Design the load plate on top of an indoor delivery robot. It carries 60 kg in a case 150 mm long, placed ahead of a touchscreen. One per robot, 300 robots a year.

Datum: the middle of its two supports, at their top; x forward, y left, in mm.

- Supports: flanges 28 wide and 286 long, outer edges 320 apart. M4 threads at (±84, ±145); the supports may lean 1 mm sideways.
- Slotted rails lie on the plate above the flanges and share those screws.
- Screen stand: foot 88 wide, from x = -142 to -103, M5 threads at (-118, ±30), screwed from below. A leaning hand puts 22 N·m on it.
- Two screen leads pass at (-88, 40), in a grommet for a 20 mm hole.
- A depth camera looks forward from x = 191, 37 mm below. Don't cover its face.
- An emergency stop with a 40 mm head stands at (-166, 0), its top 56 mm below. A hand must reach it without hindrance.

The body below is 419 x 328. Hirers handle the plate daily.

A flat plate does the job if it is stiff enough. Between the flanges it spans 264 mm. A 60 kg case on a strip 150 mm long gives 590 × 264 / 8 = 19.5 N·m, which in 3 mm sheet is 87 MPa, or 124 under a case only 150 mm wide, against 235 for S235. The same strip sags about 2 mm; aluminium of that thickness would sag three times as far. So it is steel, laser-cut and powder coated white, at about 2.6 kg.

It is 370 x 320 mm. The width matches the supports. The front edge is at x = 180, 11 mm behind the camera's face, and the rear edge at -190 gives the screen stand a footing. Left straight, that edge would run 4 mm past the emergency stop's head and cover it whole, so that a hand would have to feel for it from behind, in a gap of 56 mm. So it has a notch 100 mm wide, in the middle, and 46 mm deep, to x = -144. This clears the head by 2 mm in front and 30 mm at each side; the stand's foot ends at -142 and keeps its seat. Corners, the notch's too, have a 15 mm radius, for people's hands. The edges themselves could cut a hand as the laser leaves them: all of them, the holes' too, are rounded to 0.5 mm before coating.

The four rail holes are slots, 7 mm across the robot and 5 mm along it, which take up the supports' lean. Two 5.5 mm holes serve the stand and a 20 mm hole the grommet. There are also a 90 x 14 slot, a 12 mm centre hole and two 4.5 mm holes near the front.

The part in FreeCAD (millimetres):

```python
"""Deck."""

import FreeCAD as App
import Part
from FreeCAD import Vector

CLEAR = {2.5: 2.7, 3: 3.4, 4: 4.5, 5: 5.5, 6: 6.6}  # clearance hole by thread
WIDE_CLEAR = {4: 5, 6: 7}  # where a bend or a weld lies between the holes
GROMMET_HOLE = 20
RAIL_Y = 145
DECK_X, DECK_L, DECK_W, DECK_T, DECK_R = -5, 370, 320, 3, 15
DECK_NOTCH = (46, 100)  # in the rear edge, over the emergency stop
DECK_EDGE_R = 0.5  # people take hold of the plate
DECK_SLOT_X, DECK_SLOT, DECK_HOLE_D, DECK_SPARE = -52, (90, 14), 12, (126, 57)
DECK_GROMMET = (-88, 40)  # ahead of the stand
RAIL_SCREW_X = 84
RAIL_SLOT_L = 7  # the deck's slots under the rails take up how far the brackets lean
STAND_SCREWS = [(-118, 30), (-118, -30)]  # the upright leans over them, so they come from below and their nuts stand on the foot


def four(pitch, at=(0, 0)):
    """The corners of a rectangular hole pattern."""
    return [(at[0] + i * pitch[0] / 2, at[1] + j * pitch[1] / 2) for j in (1, -1) for i in (1, -1)]


def slot(x, y, length, width):
    """A slot along y through the plate, by its overall length."""
    r, h = width / 2, (length - width) / 2
    a, b = Vector(x + r, y - h, 0), Vector(x + r, y + h, 0)
    c, d = Vector(x - r, y + h, 0), Vector(x - r, y - h, 0)
    wire = Part.Wire([
        Part.LineSegment(a, b).toShape(),
        Part.Arc(b, Vector(x, y + h + r, 0), c).toShape(),
        Part.LineSegment(c, d).toShape(),
        Part.Arc(d, Vector(x, y - h - r, 0), a).toShape(),
    ])
    return Part.Face(wire).extrude(Vector(0, 0, DECK_T))


SIDES = (1, -1)
RAIL_HOLES = four((2 * RAIL_SCREW_X, 2 * RAIL_Y))

rear = DECK_X - DECK_L / 2
deck = Part.makeBox(DECK_L, DECK_W, DECK_T, Vector(rear, -DECK_W / 2, 0))
# a hand reaches the emergency stop here
deck = deck.cut(Part.makeBox(2 * DECK_NOTCH[0], DECK_NOTCH[1], DECK_T, Vector(rear - DECK_NOTCH[0], -DECK_NOTCH[1] / 2, 0)))
upright = [e for e in deck.Edges if abs(e.CenterOfMass.z - DECK_T / 2) < 0.01]
deck = deck.makeFillet(DECK_R, upright)  # the plate's corners and the notch's four corners

cuts = [slot(DECK_SLOT_X, 0, *DECK_SLOT)]
cuts += [slot(x, y, RAIL_SLOT_L, WIDE_CLEAR[4]) for x, y in RAIL_HOLES]
for points, d in (([(0, 0)], DECK_HOLE_D), ([DECK_GROMMET], GROMMET_HOLE), (STAND_SCREWS, CLEAR[5]), ([(DECK_SPARE[0], s * DECK_SPARE[1]) for s in SIDES], CLEAR[4])):
    cuts += [Part.makeCylinder(d / 2, DECK_T, Vector(x, y, 0)) for x, y in points]
deck = deck.cut(Part.makeCompound(cuts))

rims = [e for e in deck.Edges if abs(e.CenterOfMass.z - DECK_T / 2) > DECK_T / 4]
deck = deck.makeFillet(DECK_EDGE_R, rims)  # both faces, the holes' edges too

result = deck
Part.show(result)
```
